Design the piece that joins a robot's forearm tube to the joint that rolls it. The joint's output face is the datum.

The joint offers a spigot, 125.85 mm across and 22 mm long. It has eight M6 radial threads at half its length and a 5 mm pin in its end, at 55.5 mm radius and midway between two of the threads. The pin stands out 4.5 mm. The tube is aluminium, 86 mm outside and 76 mm inside, with twenty shallow flutes. Ten M5 threads lie in the lands between them, 27 mm from the tube's end, one of them in line with the pin.

At the joint, payload and forearm bend the piece with about 430 N m. The roll drive can twist it with 800 N m at peak. The robot's cables run through the middle, so the tube's full bore must stay open. Dust is present, and people may touch the arm. 100 a year are needed.

Both neighbours are round and on one axis, so I turn the collar from 6061-T6. It is 66 mm long.

At the joint, a ring of 142 mm holds the 126 mm socket with an 8 mm wall. Eight countersunk M6 screws go in radially, and a hole in the socket's floor takes the pin. The outside then tapers to a 96 mm sleeve, which leaves no ledge between the two. The sleeve's end still stands 5 mm over the tube, with a 1 mm chamfer. Dust can lie there, but nothing moves against it that could catch a finger.

The tube sits 38 mm deep, with 0.15 mm all round for adhesive. The flutes take about half of the π x 86 x 38 = 10,300 mm² of contact. On the rest, the peak twist gives about 3.6 MPa. Ten countersunk M5 screws secure it as well. At a length of 10 mm, their tips would stand 0.6 mm into the tube's bore, where the cables run. So they are 8 mm long, which still puts 3.6 mm of each into the tube's wall.

The sleeve is the weakest section. With its 4.85 mm wall, 430 N m gives about 14 MPa, and nominally less than 25 at the screw holes. The throat between socket and tube is 76 mm, equal to the tube's bore.

CAD program (build123d, mm):

```python
"""Forearm collar. Sits on the spigot of the roll joint. z = 0 is that joint's output face, and the tube lies toward -z."""

import math
from types import SimpleNamespace as Sizes
from build123d import *

SHOULDER_Z, UPPER_ARM, FOREARM = 1510, 960, 920
ELBOW_Z = SHOULDER_Z + UPPER_ARM
BEARING_W = 7
BOARD_T = 1.6
GEAR_PLAY = 0.02


def drive_sizes(**given):
    """One size of joint drive. z runs from the output face to the cap."""
    d = Sizes(**given)
    d.cup_z = d.cross_z + d.cross_w  # back of the output bearing
    d.spline_z = d.cup_z + d.cup_l - d.spline_w
    d.web_z = d.cup_z + d.cup_l  # the housing's web, on which gear and motor seat
    d.case_z = d.web_z + d.web_t
    d.front_z = d.web_z + 5  # front rotor bearing
    d.stator_z = d.front_z + BEARING_W + d.winding + 2
    d.case_top = d.stator_z + d.stack + d.winding + 4
    d.rear_z = d.case_top - 3  # rear rotor bearing
    d.brake_z = d.case_top + 8
    d.ring_z = d.brake_z + d.brake_l + 1  # encoder rings
    d.post_l = d.brake_l + 18
    d.seat_z = d.case_top + 3 + d.post_l
    d.seat_t = d.small_m
    d.board_z = d.seat_z + d.seat_t + d.spacer
    d.bore_d = d.gear_d + GEAR_PLAY
    d.pillar_z = d.board_z + BOARD_T + d.pillar
    d.bus_x = (d.seat_d - d.wire) / 2  # where the bus passes the board's rim
    d.skirt_bore = d.brake_d + 1
    d.lanes = {"plus": d.lane, "minus": (d.lane[0], -d.lane[1]), "signal": (d.signal_lane, 0)}  # in the cable tube
    d.press_l = round(d.web_t / 3)  # the land of the motor case's pilot that is tight
    d.case_pin = d.case_pin_l - d.web_t - d.dowel  # how far the dowel stands over the motor's seat: further than the pilot is long
    d.lead_z = d.stator_z + d.stack + (d.winding + 1) / 2  # the motor's leads pass between the stack and the end plate
    d.window = (math.ceil(d.phase_y[-1] + d.phase + 5), d.stator_z + d.stack - 2)  # their notch in the case: width, floor
    rim = round(math.sqrt((d.seat_d / 2) ** 2 - (d.plug_y + 6) ** 2)) - 1
    d.plugs = {"plus": d.terminal, "minus": (d.terminal[0], -d.terminal[1]), "tube": d.sockets[0], "branch": d.sockets[1],
               "motor": (d.plug_x, 0), "brake": (-rim, d.plug_y), "encoder": (-rim, -d.plug_y)}  # on the board
    return d


MEDIUM = drive_sizes(
    name="Medium", frame=40, ratio=120, gear_d=135, teeth_d=102, cup_l=46, spline_w=17, ring_pcd=120, ring_m=6, ring_l=80, hold_l=75, play=0.15,
    boss_d=64, boss_t=9, boss_bore=32, boss_pcd=50, boss_m=10, boss_l=20, cross_z=13, cross_w=24, race_d=100, roller=7.5, load_kn=(22, 33), out_pcd=78, out_m=8, out_l=25,
    spigot=126, spigot_l=22, pocket=96, land=115, seal_w=9, radial_m=6, radial_n=8, radial_l=20, dowel=5, dowel_l=12, dowel_r=55.5, case_pin_l=28, liner=(1.2, 4),
    web_t=10, case_pilot=106, case_flange=130, case_flange_t=10, case_d=110, stator_d=95, stator_bore=70, stack=46, winding=6, rotor_bore=58,
    bearing=(40, 52, 6808), cam_bore=34, hub_bore=36, shaft_bore=28, brake_d=82, brake_l=22, brake_pcd=72, brake_nm=7, small_m=4,
    tube=(26, 25, 22), tube_bearing=(32, 6705), tube_seal=(34, 4), encoder_d=56, seat_d=132, skirt=2.5, cap_pcd=118, spacer=6, pillar=15, notch=(22, 15), pad=(-30, 24, 66),
    wire=6.6, phase=5.3, signal=4, lane=(0, 5), signal_lane=6, terminal=(18, 49), sockets=((31, 11), (37, -11)), plug_x=-48, plug_y=11.5, phase_y=(-23, 0, 23),
    torque=5.7, rpm=(2400, 3600), amps=85, average=586, rated=510, peak=800,
    grams=dict(spline=850, cup=340, cam=510, outer=1130, inner=1180, stator=920, rotor=410, ring=16, brake=470, disc=35, seal=70))
SMALL = drive_sizes(
    name="Small", frame=25, ratio=100, gear_d=85, teeth_d=63.5, cup_l=32, spline_w=10, ring_pcd=75, ring_m=4, ring_l=55, hold_l=50, play=0.08,
    boss_d=40, boss_t=6, boss_bore=20, boss_pcd=30, boss_m=6, boss_l=12, cross_z=9, cross_w=16, race_d=60, roller=4.5, load_kn=(9, 13), out_pcd=47, out_m=5, out_l=16,
    spigot=80, spigot_l=14, pocket=60, land=70, seal_w=6, radial_m=4, radial_n=6, radial_l=12, dowel=3, dowel_l=8, dowel_r=35, case_pin_l=16, liner=(0.8, 2.5),
    web_t=6, case_pilot=66, case_flange=83, case_flange_t=12, case_d=73, stator_d=60, stator_bore=44, stack=25, winding=4, rotor_bore=33,
    bearing=(25, 37, 6805), cam_bore=20, hub_bore=22, shaft_bore=15.5, brake_d=55, brake_l=17, brake_pcd=47, brake_nm=2.5, small_m=3,
    tube=(14, 12, 10), tube_bearing=(18, 6701), tube_seal=(22, 3), encoder_d=38, seat_d=84, skirt=1.5, cap_pcd=74, spacer=5, pillar=10, notch=(14, 8), pad=(-18, 10, 26),
    wire=3, phase=4, signal=2.8, lane=(-1, 1.9), signal_lane=2.2, terminal=(10, 26), sockets=((27, 2), (17, -2)), plug_x=-37, plug_y=15, phase_y=(0,),
    torque=1.2, rpm=(2500, 3000), amps=25, average=140, rated=85, peak=200,
    grams=dict(spline=190, cup=80, cam=130, outer=320, inner=280, stator=210, rotor=110, ring=11, brake=185, disc=12, seal=22))
ROLL = Sizes(name="Roll", drive=MEDIUM, socket=MEDIUM, r=73, back=26, nose=14, branch_z=82, branch_r=71, branch_l=130, high=238, low=132, wall=5, blend=5, pocket=0.65)
WRIST = Sizes(name="Wrist", drive=SMALL, socket=SMALL, r=48, back=14, nose=18, branch_z=85, branch_r=46, branch_l=65, high=150, low=116, wall=4, blend=4, pocket=None)
FOREARM_COLLAR = Sizes(name="Forearm", drive=MEDIUM, ring=(142, 26), cone=46, length=66, seat=38)
WRIST_COLLAR = Sizes(name="Wrist", drive=SMALL, ring=(92, 8), cone=11, length=31, seat=22)
COLLAR_SCREW_IN = 11
FORE_TUBE = Sizes(name="Forearm", d=86, wall=5, flutes=20, flute=(5, 2), m=5, screw_l=8, sleeve=96, collars=(FOREARM_COLLAR, WRIST_COLLAR), conduit=80, clamps=[(52, 90), (-46, 90)])  # the screws end inside the tube's wall
FORE_TUBE.length = FOREARM - ROLL.branch_z - WRIST.branch_l - sum(c.length - c.seat for c in FORE_TUBE.collars)
CLEAR = {3: 3.4, 4: 4.5, 5: 5.5, 6: 6.6, 8: 9, 10: 11, 12: 13.5, 14: 15.5}
SUNK = 0.6  # countersunk heads lie this far under a round face
DOWN = (Align.CENTER, Align.CENTER, Align.MAX)
CUT = Mode.SUBTRACT


def frame(origin, z=(0, 0, 1), x=None):
    return Location(Plane(origin, x_dir=x or ((0, 1, 0) if abs(z[0]) > 0.9 else (1, 0, 0)), z_dir=z))


def polar(r, angle):
    return r * math.cos(math.radians(angle)), r * math.sin(math.radians(angle))


def round_about(r, n, z, start=0.5):
    """Places that look outward from a round face."""
    return [frame((*polar(r, a), z), (*polar(1, a), 0), (0, 0, 1)) for a in ((k + start) * 360 / n for k in range(n))]


def drill(places, d, depth):
    with Locations(*places):
        Cylinder(d / 2, depth, align=DOWN, mode=CUT)


def countersink(places, m, depth):
    with Locations(*places):
        Cone(CLEAR[m] / 2, 1.12 * m + 1, 1.12 * m + 1 - CLEAR[m] / 2, align=DOWN, mode=CUT)
    drill(places, CLEAR[m], depth)


def turned(*points, mode=Mode.ADD):
    """Revolves (radius, z) corners about z; a third number is that corner's chamfer."""
    outline = []
    for k, p in enumerate(points):
        here = Vector(p[:2])
        if len(p) == 2:
            outline.append(p)
        else:
            outline += [tuple(here + (Vector(q[:2]) - here).normalized() * p[2])[:2] for q in (points[k - 1], points[(k + 1) % len(points)])]
    with BuildSketch(Plane.XZ) as section:
        Polygon(*outline, align=None)
    revolve(section.sketch, Axis.Z, mode=mode)


def socket_screws(d, r):
    return round_about(r - SUNK, d.radial_n, -d.spigot_l / 2)


def socket(at, d, r):
    """Seat for a spigot of drive size d in a round of radius r: bore, lead-in, dowel hole and radial screws."""
    drill([at], d.spigot, d.spigot_l)
    with Locations(at):
        Cone(d.spigot / 2, d.spigot / 2 + 0.5, 0.5, align=DOWN, mode=CUT)
    drill([at * Pos(d.dowel_r, 0, -d.spigot_l)], d.dowel, d.dowel + 1)
    countersink([at * p * Pos(0, 0, 1) for p in socket_screws(d, r)], d.radial_m, r - d.spigot / 2 + 2)


def collar_screws(c, t, sign=1):
    return round_about(t.sleeve / 2 - SUNK, t.flutes // 2, sign * (c.length - COLLAR_SCREW_IN), 0)


FORE_TUBE.at = frame((ROLL.branch_z + FOREARM_COLLAR.length - FOREARM_COLLAR.seat, 0, ELBOW_Z), (1, 0, 0))

c, t, d = FOREARM_COLLAR, FORE_TUBE, FOREARM_COLLAR.drive
floor, bore, throat = c.seat - c.length, t.d / 2 + 0.15, t.d / 2 - t.wall
with BuildPart() as collar:
    turned((throat, 0), (c.ring[0] / 2, 0, 0.5), (c.ring[0] / 2, -c.ring[1]), (t.sleeve / 2, -c.cone), (t.sleeve / 2, -c.length, 1), (bore, -c.length, 0.5), (bore, floor), (throat, floor))
    socket(Pos(), d, c.ring[0] / 2)
    countersink([p * Pos(0, 0, 1) for p in collar_screws(c, t, -1)], t.m, (t.sleeve - t.d) / 2 + 2)

result = collar.part
```
